- High-voltage winding for one leg of a dry transformer, at 4 V a turn. It must suit supplies from 432 to 504 V in 12 V steps, and carries 52 A at 480 V, 58 A at 432 V.
- Datum: coil axis and coil's lower end. It goes over a paper barrier 134 mm wide and 236.9 mm deep.
- End blocks bear at 0 and 276 mm; keep at least 10 mm of insulation at each.
- Sheets 98.4 mm from the axis part the coils; air must rise inside them.
- A taped connection bar, 28.6 x 9.5 mm, is wound in at the front. The conductor's start meets its back 131 mm ahead of the axis, 292 to 310 mm up.
- Any tap terminal at the front must be able to take an upright M6 bolt, 25 mm long.
- Rods and spacers are available for 9.5 mm air ducts.
- Average up to 190 °C; estimated short-circuit end thrust 4 kN.
- 6,000 a year, three per product.

504 V needs 126 turns, and 12 V steps mean a tap every 3 turns, from 108 up. One unbroken aluminium wire of 7.1 x 5 mm carries 58 A / 35.5 mm² = 1.63 A/mm².

It lies in layers of 33, 33, 30 and 30 turns, with a 9.5 mm duct at front and rear after the second. The sides have no duct, so the winding is 178 mm wide and leaves air 9.4 mm on each side. They are crowned by 7.6 mm, so that in a short circuit they mostly pull instead of bending.

The last two layers are 225 mm high and centred, which balances the windings endways on the highest tap. On the lowest, 18 turns at one end idle, hence the thrust.

Tapped turns are bent out 5.8 mm, clear of their neighbours for welding. They alternate between three columns 26 mm apart. In a single column they would be 22.5 mm apart, less than a bolt's length.

CAD program (FreeCAD, mm):

```python
"""Primary winding. One unbroken wire, wound in one run; the sticks of its ducts are laid in after two of its four layers. Its start stands up from the first.
Origin: on the coil's axis, at the conductor's lower end, which is 10 above the coil's lower end. The front faces -y."""

import math

import FreeCAD as App
import Part
from FreeCAD import Vector

SHEET = 1.52  # 16 gauge
FOOT_H = 76
PAN_Z = FOOT_H + SHEET  # the floor inside
LEG_W = 85
STACK = 120
WINDOW_H = 332
LAMINATE = 3.18  # 1/8 in glass polyester
PAD_T = 10
STAND_H = 180
CLAMP_H = LEG_W + LAMINATE
STAND_Z = PAN_Z + PAD_T
CLAMP_Z = STAND_Z + STAND_H
WINDOW_Z = CLAMP_Z + CLAMP_H  # top of the lower yoke
YOKE_GAP = 2  # over the upper blocks: the yoke seats on the legs, and the tie rods draw the clamps down to the coils
BLOCK_H = 27
COIL_Z, COIL_H = WINDOW_Z + BLOCK_H, WINDOW_H - YOKE_GAP - 2 * BLOCK_H
END_MARGIN = 10  # collars beyond the conductor: 19 of creepage from primary to secondary
WINDING_Z, WINDING_H = COIL_Z + END_MARGIN, COIL_H - 2 * END_MARGIN
PRIMARY_WIRE = (7.1, 5)
TURN_PITCH, TURN_EDGE = 7.5, 0.8  # the wire in its paper
LAST_LAYER_TURNS = 30
OUTER_H = LAST_LAYER_TURNS * TURN_PITCH
OUTER_MARGIN = (COIL_H - OUTER_H) / 2  # the outer primary is shorter, and centred: on tap 1 it has no end thrust
OUTER_Z = COIL_Z + OUTER_MARGIN
BAR_T = 6.35
DUCT = BAR_T + LAMINATE
WEDGE_T = 6.35
TUBE_PLAY = 1
TUBE_R = 3
TUBE_STICK_D, CORNER_STICK_D = DUCT, 11.11  # 3/8 and 7/16 in
LAYERS = [
    ("tube", 2, None),
    ("inner secondary", 10, TUBE_STICK_D),  # turns 1 to 15 of the sheet
    ("outer secondary", 10, CORNER_STICK_D),  # turns 16 to 30
    ("barrier", 1.5, CORNER_STICK_D),
    ("inner primary", 11, None),  # turns 1 to 66 of the wire, in two layers
    ("outer primary", 11, CORNER_STICK_D),  # turns 67 to 126, in two more
    ("band", 0.5, None),  # glass tape, half lapped, over all the turns and onto both collars
]
ANCHOR_TAPE_W, ANCHOR_TAPE_T, ANCHOR_TAPE_XS = 12.7, 0.5, (6, 36)  # two loops lash the wire's end, beyond tap 1


def coil_build():
    """The rounds (x, y, radius) over which each layer lies in one quarter of the coil, from its side to its front: inside and outside."""
    rounds, inside, outside = [(LEG_W / 2 + TUBE_PLAY - TUBE_R, STACK / 2 + WEDGE_T - TUBE_R, TUBE_R)], {}, {}
    for layer, build, stick in LAYERS:
        if stick:
            x, y, r = rounds[-1]
            rounds = [*rounds, (x + math.sqrt((stick - DUCT) * (2 * r + DUCT)), y + r + DUCT - stick / 2, stick / 2)]
        inside[layer] = rounds
        outside[layer] = rounds = [(x, y, r + build) for x, y, r in rounds]
    return inside, outside


def half_sizes(layers):
    """Half width and half depth of each layer."""
    return {layer: Vector(max(x + r for x, _, r in rounds), max(y + r for _, y, r in rounds), 0) for layer, rounds in layers.items()}


INNER_ROUNDS, OUTER_ROUNDS = coil_build()
INSIDE, OUTSIDE = half_sizes(INNER_ROUNDS), half_sizes(OUTER_ROUNDS)
COIL_FRONT_Y = -OUTSIDE["outer primary"].y
TAP_COUNT, TAP_TURNS, TAP_STAGGER = 7, 3, 26
TAP_PAD_W = 24
TAP_PAD_T = 0.76
TAP_LIFT = TAP_PAD_T + PRIMARY_WIRE[1]  # a tapped turn is bent out over its pad, clear of its neighbours
TAP_LIFT_L = TAP_PAD_W + 4 * TAP_LIFT  # with its two ramps
TAPS = [((k % 3 - 1) * TAP_STAGGER, (LAST_LAYER_TURNS - k * TAP_TURNS - 0.5) * TURN_PITCH) for k in range(TAP_COUNT)]
START_Y = DUCT / 2 - INSIDE["outer primary"].y
START_JOGGLE, START_WIRE_L = (12, 25), 44  # the wire's end rises from the first turn, steps forward and laps 17 on the bar's back


def bent_strip(path, t, r, width):
    """Strip t thick, bent to the inside radius r. The metal lies to the left of path (y, z), seen from +x, and is centred on x = 0."""
    points = [Vector(0, y, z) for y, z in path]
    ways = [(b - a).normalize() for a, b in zip(points, points[1:])]
    lefts = [Vector(0, -w.z, w.y) for w in ways]
    across = [p + (a + b) * (t / (1 + a.dot(b))) for p, a, b in zip(points, lefts[:1] + lefts, lefts + lefts[-1:])]
    section = Part.Face(Part.makePolygon([*points, *reversed(across), points[0]]))
    strip = section.extrude(Vector(width, 0, 0)).translated(Vector(-width / 2, 0, 0))
    for k in range(1, len(points) - 1):
        inner, outer = (across[k], points[k]) if ways[k - 1].cross(ways[k]).x > 0 else (points[k], across[k])
        for corner, radius in ((inner, r), (outer, r + t)):
            strip = strip.makeFillet(radius, [e for e in strip.Edges if (e.CenterOfMass - corner).Length < 0.001])
    return strip


def taut_outline(rounds):
    """What a turn encloses that is pulled tight over rounds: an arc on each, and straight from one to the next."""
    back = rounds[::-1]
    circuit = [
        *rounds,
        *[(-x, y, r) for x, y, r in back],
        *[(-x, -y, r) for x, y, r in rounds],
        *[(x, -y, r) for x, y, r in back],
    ]
    leaves = [
        math.atan2(v - y, u - x) - math.acos((r - s) / math.hypot(u - x, v - y))
        for (x, y, r), (u, v, s) in zip(circuit, circuit[1:] + circuit[:1])
    ]
    arcs = [
        Part.ArcOfCircle(Part.Circle(Vector(x, y, 0), Vector(0, 0, 1), r), start, end)
        for (x, y, r), start, end in zip(circuit, leaves[-1:] + leaves[:-1], leaves)
    ]
    edges = []
    for arc, following in zip(arcs, arcs[1:] + arcs[:1]):
        edges += [arc.toShape(), Part.LineSegment(arc.EndPoint, following.StartPoint).toShape()]
    return Part.Face(Part.Wire(edges))


def coil_layer(layer, height):
    """Tight on the layer below along its sides, lifted off it by the sticks at front and back."""
    up = Vector(0, 0, height)
    return taut_outline(OUTER_ROUNDS[layer]).extrude(up).cut(taut_outline(INNER_ROUNDS[layer]).extrude(up))


START_WIRE_YS = (-INSIDE["inner primary"].y, START_Y + BAR_T / 2 + PRIMARY_WIRE[1])
START_WIRE_PATH = [(START_WIRE_YS[0], 0), *zip(START_WIRE_YS, START_JOGGLE), (START_WIRE_YS[1], START_WIRE_L)]


def anchor_loop():
    """Round the last turn and the turn under it. Origin: on the last turn's upper edge, with x along it."""
    depth = OUTSIDE["outer primary"].y - INSIDE["outer primary"].y
    loop = Part.makeBox(ANCHOR_TAPE_W, depth, TURN_PITCH, Vector(0, 0, -TURN_PITCH))
    core = Part.makeBox(
        ANCHOR_TAPE_W,
        depth - 2 * ANCHOR_TAPE_T,
        TURN_PITCH - 2 * ANCHOR_TAPE_T,
        Vector(0, ANCHOR_TAPE_T, ANCHOR_TAPE_T - TURN_PITCH),
    )
    core = core.makeFillet(TURN_EDGE, [e for e in core.Edges if abs(e.CenterOfMass.x - ANCHOR_TAPE_W / 2) < 0.001])
    return loop.cut(core)


inner, first_z = coil_layer("inner primary", WINDING_H), OUTER_Z - WINDING_Z
lift_x, groove = TAP_PAD_W / 2, anchor_loop()
start = bent_strip(START_WIRE_PATH, PRIMARY_WIRE[1], PRIMARY_WIRE[1], PRIMARY_WIRE[0])
start.translate(Vector(0, 0, WINDING_H))

# The outer turns, stacked solid and then hollowed in one cut
turn = taut_outline(OUTER_ROUNDS["outer primary"]).extrude(Vector(0, 0, TURN_PITCH))
turn = turn.makeChamfer(TURN_EDGE, [e for e in turn.Edges if abs(e.CenterOfMass.z - TURN_PITCH / 2) > TURN_EDGE])
turns = [turn.translated(Vector(0, 0, first_z + k * TURN_PITCH)) for k in range(LAST_LAYER_TURNS)]
hollow = taut_outline(INNER_ROUNDS["outer primary"]).extrude(Vector(0, 0, OUTER_H))
outer = turns[0].multiFuse(turns[1:]).cut(hollow.translated(Vector(0, 0, first_z)))

lift_h = TURN_PITCH / 2 - TURN_EDGE
bridge = Part.makePolygon([
    Vector(-TAP_LIFT_L / 2, 2 * TURN_EDGE, -lift_h),
    Vector(-lift_x, -TAP_LIFT, -lift_h),
    Vector(lift_x, -TAP_LIFT, -lift_h),
    Vector(TAP_LIFT_L / 2, 2 * TURN_EDGE, -lift_h),
    Vector(-TAP_LIFT_L / 2, 2 * TURN_EDGE, -lift_h),
])
lift = Part.Face(bridge).extrude(Vector(0, 0, 2 * lift_h))
lift = lift.makeFillet(TAP_LIFT, [e for e in lift.Edges if abs(e.CenterOfMass.z) < 0.001 and e.CenterOfMass.y < 0])
lift = lift.cut(Part.makeBox(TAP_PAD_W, TAP_PAD_T, 2 * lift_h, Vector(-lift_x, -TAP_PAD_T, -lift_h)))
lifts = [lift.translated(Vector(x, COIL_FRONT_Y, first_z + z)) for x, z in TAPS]

winding = inner.fuse(start).fuse(outer).multiFuse(lifts)
for x in ANCHOR_TAPE_XS:
    winding = winding.cut(groove.translated(Vector(x, COIL_FRONT_Y, first_z + OUTER_H)))

result = winding.removeSplitter()
Part.show(result)
```
